Please design the chassis body of a robotic mower: an open box, splash-proof once its lid is on at z 146. Datum: lawn under the rear axle's middle, y forward, z up.

Drive units enter from both sides at y 0, z 105: spigot 42.6 mm, O-ring 42 x 2, seat at x ±146, screws ±26 along y and ±20 in z through a 64 x 52 flange. Caster bearings, 22 x 7, start at z 86 and 127 at (±127, 352). The cutting unit's bellows needs a 117 mm mouth at z 100 round (0, 175); its 8 mm rods at (±24, 107) and screw end at (0, 104) start at z 83. Rubber feet, 44 mm, carry the shell and stand at z 132 at (±133, -80) and (±156, 244); their 10 mm posts slide 12 back, 6 forward and, at the front pair, 5.5 to each side. Battery: 199 x 23 x 69, upright at y -40. Circuit boards, 1.6 mm thick: the main one at z 91, screws at (±109, 27), (±109, 87), (±38, 27) and (±38, 87); the loop board at z 91, screws at (±66, 311) and (±18, 291); six for Hall sensors, face down with their backs at z 143, at (±121, 80), (±121, 36) and (±91, 264), screws 11.5 before and behind. A 5 mm link cable joins the first two along x -88 at z 122. Three M10 sockets for angled plugs sit in the walls: at z 97 in both slanting rear corners, and at z 126 in the middle of the front. A wheel may push 300 N, 39 mm outside its seat. 8,000 yearly.

Everything that must stay aligned hangs on this part, so I make it one moulding in PP-GF30, with 2.6 mm walls and 1° of draft. The floor lies at z 79 and drops to 50 under the battery, which would otherwise stand above the lid's plane.

Two slides form the drive sockets. Each has a seat for the O-ring behind a 20° cone, which squeezes the ring in gently. The wheel's 300 N × 39 mm is 11.7 N·m; the two screws on the pulled side, 46 mm from the flange's far edge, hold 127 N each.

Casters and rubber feet sit outside the box on ribbed arms. The caster seats are bored to 21.94 to grip their 22 mm bearings. The right rear post slot guides with 0.1 mm of play a side; the left one has 1.5, so the shell can grow in the sun. A 3 mm deep groove in the rim takes the lid's seal, with 16 screw bosses outside it.

The part in build123d (millimetres):

```python
"""Tub."""

import math
from functools import cache
from build123d import *

SIDES = (1, -1)


def mirrored(places):
    """Each place, and its mirror image on the left."""
    return [(s * x, *rest) for x, *rest in places for s in (SIDES if x else (1,))]


def ring_of(radius, count, start=0.0):
    return [(radius * math.cos(a), radius * math.sin(a)) for a in (math.radians(start + k * 360 / count) for k in range(count))]


WALL = 2.6
DRAFT = 1
CORNER_R = WALL / 2
ROOT_R = 0.8
BOSS_D = 8.5
PILOT = 3.35
SMALL_BOSS_D, SMALL_PILOT = 6.5, 2.3  # for the 2.9 mm thread-forming screws
WHEEL_R = 105
GEARBOX_X, SOCKET_X = 133, 146
SOCKET_D = 43
SOCKET_OUT_D = 51
GLAND_R, GLAND_L, GLAND_LEAD_IN = 22.8, 2.8, (2, 20)  # the socket's seat for the flange's O-ring, and the length and angle of the cone before it (ISO 3601-2)
FLANGE_SCREWS = [(a * 26, b * 20) for a in SIDES for b in SIDES]
TUB = [(0, -58, 0), (106, -58, 8), (135, -38, 8), (135, 100, 25), (105, 145, 25), (105, 326, 22), (0, 326, 0)]
TUB_FLOOR_Z, TUB_RIM_Z, TUB_DRAFT = 79, 146, 1
MOUNT_ROOT_R = 0.6  # the rear mounts' cups leave no room for more beside the rim
RIM_OUT = 7
RIM_DEPTH = 5.5
GROOVE = (-0.3, 4.7, 3)
LID_SCREWS = mirrored([(55, -69), (146, -41), (146, 48), (146, 96), (116, 160), (116, 212), (116, 290), (45, 337)])
LID_BOSS_L, LID_SPIGOT = 18, 10
BATTERY_BAY = (-100, 100, -52, -28)
BATTERY_BAY_Z = 50
MOUNTS, FLOAT, FLOAT_SIDE = mirrored([(133, -80), (156, 244)]), (-12, 6), 5.5  # back and forward; sideways at the front posts
GUIDE_PLAY, PITCH_PLAY = 0.1, 1.5  # sideways at the right and at the left rear post
MOUNT_FOOT_Z = 132
MOUNT_D = 44
MOUNT_CUFF = (3.3, 6)
MOUNT_SQUEEZE = 0.2
POST_D = 10
BUMP_SENSORS, TAIL_SENSORS, NOSE_SENSORS = mirrored([(121, 80)]), mirrored([(121, 36)]), mirrored([(91, 264)])
HALL_SENSORS = BUMP_SENSORS + TAIL_SENSORS + NOSE_SENSORS
BOARD_T, BOARD_Z = 1.6, 91
MAIN_SCREWS = mirrored([(109, 27), (109, 87), (38, 27), (38, 87)])
LOOP_SCREWS = mirrored([(66, 311), (18, 291)])
HALL_SCREWS = mirrored([(11.5, 0)])
HALL_Z = 143
PORTS = {"stop": ((126, -56, 97), (-1, 0, 0)), "nose": ((0, 336, 126), (0, 0, -1)), "panel": ((-126, -56, 97), (1, 0, 0))}
PORT_HOLE = 10.2
CABLE_RIBS_Y = (150, 195)
LINK_X = -88
LINK_Z = 122
CASTERS = mirrored([(127, 352)])
CASTER_BEARING, CASTER_BEARING_Z, CASTER_BEARING_SEAT = (8, 22, 7), (86, 127), 21.94  # 608; the seats are bored
BLADE_Y = 175
CUT_RANGE = (30, 60)
CUP_TOP = 95
WELL_R, WELL_Z, WELL_LEAD_IN, WELL_SCREWS = 59, 100, 0.8, ring_of(66.5, 5, 90)
BELLOWS_SEAT = 1.5
RODS = mirrored([(24, 107)])
ROD_D = 8
ROD_Z = 83
GUIDE_L = 36
SCREW_AT = (0, 104)
NUT_L = 18
SCREW_FOOT_D = 8
SCREW_Z = {"foot": ROD_Z, "thread": CUT_RANGE[0] + CUP_TOP - NUT_L, "neck": 150, "collar": CUT_RANGE[1] + CUP_TOP, "journal": 162, "groove": 166, "flat": 194, "top": 208}


def slope(degrees):
    return math.tan(math.radians(degrees))


def both(half):
    """The corners of a symmetric outline, anticlockwise, from those of its right half."""
    return [*half, *((-x, *rest) for x, *rest in reversed(half) if x)]


def oblong(x0, x1, y0, y1, r=0):
    return [(x0, y0, r), (x1, y0, r), (x1, y1, r), (x0, y1, r)]


def outline(corners, grow=0.0, z=0.0):
    """A closed wire through anticlockwise corners (x, y, radius), moved outward by grow."""
    bends = []
    for k, (x, y, r) in enumerate(corners):
        here = Vector(x, y, z)
        a = (here - Vector(*corners[k - 1][:2], z)).normalized()
        b = (Vector(*corners[(k + 1) % len(corners)][:2], z) - here).normalized()
        turn = math.atan2(a.cross(b).Z, a.dot(b))
        out = Vector(a.Y + b.Y, -a.X - b.X).normalized()
        tip = here + out * (grow / math.cos(turn / 2))
        if abs(turn) > 1e-6 and r:
            radius = max(r + grow * math.copysign(1, turn), 0.3)
            back = radius * math.tan(abs(turn) / 2)
            bends.append((tip - a * back, tip - out * math.copysign(radius / math.cos(turn / 2) - radius, turn), tip + b * back))
        elif abs(turn) > 1e-6:
            bends.append((tip,))
    edges = []
    for bend, after in zip(bends, bends[1:] + bends[:1]):
        edges += [Edge.make_three_point_arc(*bend)] if len(bend) == 3 else []
        edges.append(Edge.make_line(bend[-1], after[0]))
    return Wire(edges)


def prism(corners, z0, z1, grow=0.0, draft=0.0):
    """An outline drawn at z0 and raised or sunk to z1; it narrows on the way by the draft."""
    if not draft:
        return Solid.extrude(Face(outline(corners, grow, z0)), (0, 0, z1 - z0))
    return Solid.make_loft([outline(corners, grow, z0), outline(corners, grow - abs(z1 - z0) * slope(draft), z1)], ruled=True)


def block(x0, x1, y0, y1, z0, z1):
    return Solid.make_box(abs(x1 - x0), abs(y1 - y0), abs(z1 - z0), Plane((min(x0, x1), min(y0, y1), min(z0, z1))))


def peg(d, z0, z1, at=(0, 0), draft=0.0):
    """A round boss or hole, d across at z0; it narrows toward z1 by the draft."""
    base, long = Plane((*at, z0), (1, 0, 0), (0, 0, math.copysign(1, z1 - z0))), abs(z1 - z0)
    return Solid.make_cone(d / 2, d / 2 - long * slope(draft), long, base) if draft else Solid.make_cylinder(d / 2, long, base)


def cored(d, z0, z1, at=(0, 0)):
    """A cored hole, d across at its mouth z0."""
    return peg(d, z0, z1, at, 0.5)


def rib(a, b, z0, z1, thick=1.6, draft=0.5):
    """A rib from a to b, thick at its tip z1 and thicker at its root z0."""
    way = (Vector(*b) - Vector(*a)).normalized()
    side = Vector(way.Y, -way.X) * (thick / 2)
    corners = [(p.X, p.Y, 0) for p in (Vector(*a) + side, Vector(*b) + side, Vector(*b) - side, Vector(*a) - side)]
    return prism(corners, z1, z0, draft=-draft)


def profile(plane, points):
    """A face through these points of the plane; a third number is the radius of that corner."""
    if any(len(point) > 2 for point in points):
        return plane * Face(outline([(*point, 0)[:3] for point in points]))
    return Face(Wire.make_polygon([plane.from_local_coords(point) for point in points]))


def turned(points):
    """A half section (radius, z) turned about z."""
    return Solid.revolve(profile(Plane.XZ, points), 360, Axis.Z)


def edges_at(part, z):
    """The edges that lie level at the height z."""
    return [edge for edge in part.edges() if all(abs((edge @ t).Z - z) < 0.001 for t in (0, 0.3, 1))]


def rounded_at(solid, z, radius):
    """The solid with its edges at the height z rounded."""
    return solid.fillet(radius, edges_at(solid, z))


def inside_corners(part):
    """The edges in which two faces meet in a sharp inside corner."""
    first, corners = {}, []
    for face in part.faces():
        for edge in face.edges().filter_by(lambda edge: edge.length > 0.1):
            normal = face.normal_at(edge @ 0.5)
            if edge in first and normal.cross(edge % 0.5).dot(first[edge]) > 0.25:
                corners.append(edge)
            first[edge] = normal
    return corners


def lead_in(d, z, way, at=(0, 0), long=1.5):
    """A chamfer of 25 degrees at the mouth z of a hole that runs up (1) or down (-1) from there."""
    return peg(d + 2 * long * slope(25), z, z + way * long, at, 25)


SOCKET_Z = SOCKET_X - GEARBOX_X
GLAND_Z = SOCKET_Z - GLAND_LEAD_IN[0]  # the outer end of the O-ring's seat


def drive_place(s, z=0.0):
    return Location(Plane((s * (GEARBOX_X + z), 0, WHEEL_R), (0, s, 0), (s, 0, 0)))


def toward_tub(x, y):
    """The nearest place on the tub's wall, and the way from there to (x, y)."""
    foot = outline(both(TUB)).closest_points(Vector(x, y))[0]
    return foot, (Vector(x, y) - foot).normalized()


def outrigger(at, half, rib_z):
    """An arm of the tub's rim: a plate with a rib under each edge."""
    foot, way = toward_tub(*at)
    side, root, tip = Vector(way.Y, -way.X) * half, foot - way * 14, Vector(*at)
    plate = prism([(p.X, p.Y, 0) for p in (root + side, tip + side, tip - side, root - side)], TUB_RIM_Z - WALL, TUB_RIM_Z)
    return [plate, *(rib(tuple(root + side * s)[:2], tuple(tip + side * s)[:2], TUB_RIM_Z, rib_z, 2) for s in SIDES)]


def tub_room(grow=0.0):
    return prism(both(TUB), TUB_RIM_Z, TUB_FLOOR_Z + WALL - grow, grow - WALL, TUB_DRAFT)


def battery_bay(grow=0.0):
    return prism(oblong(*BATTERY_BAY, 3), BATTERY_BAY_Z + WALL - grow, TUB_FLOOR_Z + WALL, grow, -DRAFT)


def post_way(x, y):
    """The slot of a shell post in the tub. The right rear one guides it, and the left one lets the shell grow in the sun; the front ones are wide, so that the nose can swing aside."""
    (back, forward), r = FLOAT, POST_D / 2
    wide = r + (FLOAT_SIDE if y > 0 else GUIDE_PLAY if x > 0 else PITCH_PLAY)
    return prism(oblong(x - wide, x + wide, y - r + back, y + r + forward, wide - 0.05), MOUNT_FOOT_Z - WALL, MOUNT_FOOT_Z)


def mount_spigot(at):
    """The inner wall of the groove that grips a rubber mount's cuff."""
    (thick, high), r = MOUNT_CUFF, MOUNT_D / 2 + MOUNT_SQUEEZE
    return Pos(*at, MOUNT_FOOT_Z) * turned([(r - thick - 1.6, -1), (r - thick, -1), (r - thick - 0.05, high - 2), (r - thick - 0.5, high - 1), (r - thick - 1.5, high - 1)])


def port_place(name):
    """On the tub's outer face: z runs outward, y along the angled plug's arm."""
    (x, y, z), arm = PORTS[name]
    foot, way = toward_tub(x, y)
    out = (way - Vector(0, 0, slope(TUB_DRAFT))).normalized()
    return Plane(foot - way * ((TUB_RIM_Z - z) * slope(TUB_DRAFT)) + Vector(0, 0, z), Vector(arm).cross(out), out).location


def hall_place(x, y):
    """Face down, with its socket toward the middle."""
    return Pos(x, y, HALL_Z) * Rot(0, 0, math.copysign(90, -x)) * Rot(180, 0, 0)


def hall_screws():
    return [tuple((hall_place(*at) * Pos(*hole)).position)[:2] for at in HALL_SENSORS for hole in HALL_SCREWS]


def on_blade(at):
    return at[0], at[1] + BLADE_Y


def bearing_tower_bore():
    (low, high), wide, r = CASTER_BEARING_Z, CASTER_BEARING[2], CASTER_BEARING_SEAT / 2
    return turned([(0, low), (r + 0.4, low), (r, low + 1.4), (r, low + wide), (10.1, low + wide), (9.8, high), (r, high), (r, high + wide), (r + 0.4, high + wide + 1), (r + 0.6, TUB_RIM_Z), (0, TUB_RIM_Z)])


def socket_bore(reach=-3):
    r, floor, (long, angle) = SOCKET_D / 2, GLAND_Z - GLAND_L, GLAND_LEAD_IN
    mouth = GLAND_R + long * slope(angle)
    return turned([(0, reach), (r, reach), (r + 0.15, floor), (GLAND_R, floor), (GLAND_R, GLAND_Z, 1), (mouth, SOCKET_Z, 0.3), (mouth + 0.5, SOCKET_Z), (mouth + 0.5, SOCKET_Z + 1), (0, SOCKET_Z + 1)])


WELL_MOUTH_R = WELL_R - (WELL_Z - TUB_FLOOR_Z) * slope(DRAFT)


def tub_outside():
    """The tub as a solid block, with all that stands out from it."""
    socket = [peg(SOCKET_OUT_D, SOCKET_Z, -3, draft=-DRAFT), *(peg(BOSS_D, SOCKET_Z, -3, at, -DRAFT) for at in FLANGE_SCREWS)]  # for a drive unit
    with BuildPart() as outside:
        add(rounded_at(prism(both(TUB), TUB_RIM_Z, TUB_FLOOR_Z, draft=TUB_DRAFT), TUB_FLOOR_Z, CORNER_R + WALL))
        add([prism(both(TUB), TUB_RIM_Z, TUB_RIM_Z - RIM_DEPTH, RIM_OUT, DRAFT), rounded_at(battery_bay(WALL), BATTERY_BAY_Z, CORNER_R + WALL)])
        fillet(inside_corners(outside.part), CORNER_R)
        add([shape for at in MOUNTS for shape in (*outrigger(at, MOUNT_D / 2, MOUNT_FOOT_Z - WALL), peg(MOUNT_D + 4.8, MOUNT_FOOT_Z - WALL, TUB_RIM_Z, at, -DRAFT))])
        fillet(inside_corners(outside.part), MOUNT_ROOT_R)
        arms = [shape for at in CASTERS for shape in (*outrigger(at, 8.5, 104), Pos(*at) * Rot(0, 0, 90) * peg(27.4, CASTER_BEARING_Z[0] + 1, TUB_RIM_Z, draft=-0.6))]
        for at in LID_SCREWS:
            foot, way = toward_tub(*at)
            arms.append(rib(tuple(foot - way * 2)[:2], at, TUB_RIM_Z - 1, TUB_RIM_Z - LID_BOSS_L + 1, 2))
        add([*arms, *(drive_place(s) * shape for s in SIDES for shape in socket)])
        fillet(inside_corners(outside.part), ROOT_R)
        add([peg(BOSS_D + 0.4, TUB_RIM_Z, TUB_RIM_Z - LID_BOSS_L, at, DRAFT) for at in LID_SCREWS])
        add([drive_place(s) * rib((0, 0), at, 0, SOCKET_Z - 1, 2) for s in SIDES for at in FLANGE_SCREWS])
    return outside.part


def tub_inside():
    """All round the tub's room, and all that stands in it."""
    floor, blade, ring = TUB_FLOOR_Z + WALL, Pos(0, BLADE_Y), WELL_R + WALL
    stands = [peg(14, floor - 1, 95, SCREW_AT, DRAFT), *(blade * peg(BOSS_D, WELL_Z + BELLOWS_SEAT, floor - 1, at, -0.5) for at in WELL_SCREWS)]
    for x, y in hall_screws():
        stands += [peg(SMALL_BOSS_D, HALL_Z - BOARD_T, floor - 1, (x, y), -0.7), rib((x, y), (toward_tub(x, y)[0].X, y - 1), floor - 1, TUB_RIM_Z - LID_SPIGOT - 2, 1.4)]
    stands += [peg(14, floor - 1, CUT_RANGE[0] + CUP_TOP - GUIDE_L - 0.6, at, DRAFT) for at in RODS]
    stands += [peg(SMALL_BOSS_D, BOARD_Z, floor - 1, at, -DRAFT) for at in MAIN_SCREWS + LOOP_SCREWS]
    stands += [rib((-105, y), (LINK_X + 7, y), floor - 1, LINK_Z + 5) for y in CABLE_RIBS_Y]  # they hold the link cable
    stands += [rib((s * 42, BLADE_Y + v * 42), (s * 105, BLADE_Y + v * 82), floor - 1, floor + 7) for s in SIDES for v in (0.8, -0.1)]
    stands += [rib(on_blade(WELL_SCREWS[0]), TUB[-1][:2], floor - 1, floor + 6)]
    with BuildPart() as inside:
        add(block(-200, 200, -150, 400, 0, TUB_RIM_Z))
        add([rounded_at(tub_room(), floor, CORNER_R), rounded_at(battery_bay(), BATTERY_BAY_Z + WALL, CORNER_R)], mode=Mode.SUBTRACT)
        add(stands)
        fillet(inside_corners(inside.part), ROOT_R)
        fillet(inside.faces().sort_by(Axis.Z)[-1].inner_wires()[0].edges(), ROOT_R)  # clear of the root of the lid's spigot
        add(blade * turned([(0, floor - 1), (ring + 2, floor - 1), (ring + 2, floor), (ring, floor, CORNER_R), (WELL_MOUTH_R + WALL, WELL_Z), (0, WELL_Z)]))
        add([blade * rib((0, 0), at, floor - 1, WELL_Z - 1, 3) for at in WELL_SCREWS])
    return inside.part


@cache
def moulded_tub():
    floor, blade = TUB_FLOOR_Z + WALL, Pos(0, BLADE_Y)
    with BuildPart() as tub:
        add(tub_outside())
        add(tub_inside(), mode=Mode.INTERSECT)
        holes = [blade * peg(2 * WELL_R, TUB_FLOOR_Z, WELL_Z, draft=DRAFT), blade * lead_in(2 * WELL_MOUTH_R, WELL_Z, -1, long=WELL_LEAD_IN)]
        holes += [blade * cored(PILOT, WELL_Z + BELLOWS_SEAT, floor - 0.6, at) for at in WELL_SCREWS]
        holes += [shape for at in hall_screws() for shape in (cored(SMALL_PILOT, HALL_Z - BOARD_T, HALL_Z - 11, at), cored(5, TUB_FLOOR_Z, HALL_Z - 14, at))]
        holes += [prism(both(TUB), TUB_RIM_Z - GROOVE[2], TUB_RIM_Z, GROOVE[1]) - prism(both(TUB), TUB_RIM_Z - GROOVE[2], TUB_RIM_Z, GROOVE[0])]
        holes += [cored(PILOT, TUB_RIM_Z, TUB_RIM_Z - LID_BOSS_L + 2.5, at) for at in LID_SCREWS]
        holes += [cored(SMALL_PILOT, BOARD_Z, floor, at) for at in MAIN_SCREWS + LOOP_SCREWS]
        holes += [peg(ROD_D + 0.05, ROD_Z, 100, at) for at in RODS] + [peg(SCREW_FOOT_D + 0.2, SCREW_Z["foot"], 100, SCREW_AT), lead_in(SCREW_FOOT_D + 0.2, 95, -1, SCREW_AT)]
        holes += [shape for at in MOUNTS for shape in (peg(MOUNT_D - 2 * MOUNT_SQUEEZE, MOUNT_FOOT_Z, TUB_RIM_Z, at, -DRAFT), lead_in(MOUNT_D, TUB_RIM_Z, -1, at, 1), post_way(*at))]
        holes += [Pos(*at) * bearing_tower_bore() for at in CASTERS]
        holes += [drive_place(s) * hole for s in SIDES for hole in (socket_bore(), *(cored(PILOT, SOCKET_Z, 2.5, at) for at in FLANGE_SCREWS))]
        holes += [prism(oblong(LINK_X - 2.7, LINK_X + 2.7, y - 3, y + 3), LINK_Z - 2.7, LINK_Z + 6, draft=-DRAFT) for y in CABLE_RIBS_Y]
        add(holes, mode=Mode.SUBTRACT)
        add([mount_spigot(at) for at in MOUNTS])
    return tub.part


@cache
def make_tub():
    with BuildPart() as tub:
        add(moulded_tub())
        add([port_place(name) * peg(PORT_HOLE, 1, -WALL - 1) for name in PORTS], mode=Mode.SUBTRACT)
    return tub.part


result = make_tub()
```
